This panel closes the window at the back of a robot arm's base and carries everything that plugs in there. Measured from the window's centre, the window is 94 mm wide and 124 high. The milled face round it runs from x −61 to 61 and y −95 to 80, with M4 threads at x ±53.5 and y −68, 0 and 68, and a 1 mm seal lies between.

The panel takes two bulkhead connectors and two M10 × 1 air couplings with 13 mm hexagons. Each connector has a 93 × 43 mm flange, needs a 65 × 35 mm opening, and is held by four M4 screws at ±41.5 and ±16 that reach 5 mm past its gasket; lever pegs stand 4 mm out from its long sides. It also needs an M4 earth point on each face, and must conduct. It bears the push and pull of plugging, indoors at IP54. Yearly need: 1,000.

Everything that passes through has to fall inside the 94 × 124 mm window, so I stack the connectors with their long sides level, at y 41 and −21. Their flanges are then 19 mm apart, which leaves 11 mm between the lever pegs. The couplings sit below at x ±10, with about 5 mm between their hexagons at the least, and the earth threads at x ±36 on the same line.

The plate is 5052 aluminium, 120 × 150 mm, laser cut, then drilled and tapped in a jig. It is left bare so that the earth screws make contact. The connector housings sit on gaskets, and connect to the plate through their screws.

Thickness comes from the threads. The connector screws reach 5 mm past their gasket, just through the plate, and 4.76 mm gives them nearly seven turns of M4, so they need no nuts. The same thickness keeps the plate flat on its seal between six screws.

The part in FreeCAD (millimetres):

```python
"""Connector panel."""

import FreeCAD as App
import Part
from FreeCAD import Vector

CLEARANCE = {2: 2.4, 2.5: 2.9, 3: 3.4, 4: 4.5, 5: 5.5}
PANEL_SIZE = (120, 150)
PANEL_THICK = 4.76
PANEL_SCREWS = [(x, y) for x in (-53.5, 53.5) for y in (-68, 0, 68)]
CONNECTORS = [(0, 41), (0, -21)]
CONNECTOR_CUT = (65, 35)
CONNECTOR_SCREWS = [(x, y) for x in (-41.5, 41.5) for y in (-16, 16)]
PANEL_AIR, PANEL_EARTH, AIR_THREAD = [(-10, -53), (10, -53)], [(-36, -53), (36, -53)], 10  # earth: outside, inside


def drill(points, d, z0, z1):
    return [Part.makeCylinder(d / 2, z1 - z0, Vector(x, y, z0)) for x, y in points]


def slab(center, size, corner, z0, z1):
    x, y = center
    length, width = size
    box = Part.makeBox(length, width, z1 - z0, Vector(x - length / 2, y - width / 2, z0))
    upright = [e for e in box.Edges if e.BoundBox.ZLength > (z1 - z0) / 2]
    return box.makeFillet(corner, upright)


PANEL_THREADS = [(x + u, y + v) for x, y in CONNECTORS for u, v in CONNECTOR_SCREWS]

panel = slab((0, 0), PANEL_SIZE, 6, 0, PANEL_THICK)
cuts = [slab(center, CONNECTOR_CUT, 2, 0, PANEL_THICK) for center in CONNECTORS]
cuts += drill(PANEL_SCREWS, CLEARANCE[4], 0, PANEL_THICK)
cuts += drill(PANEL_THREADS + PANEL_EARTH, 4, 0, PANEL_THICK)
cuts += drill(PANEL_AIR, AIR_THREAD, 0, PANEL_THICK)

result = panel.cut(cuts).removeSplitter()
Part.show(result)
```
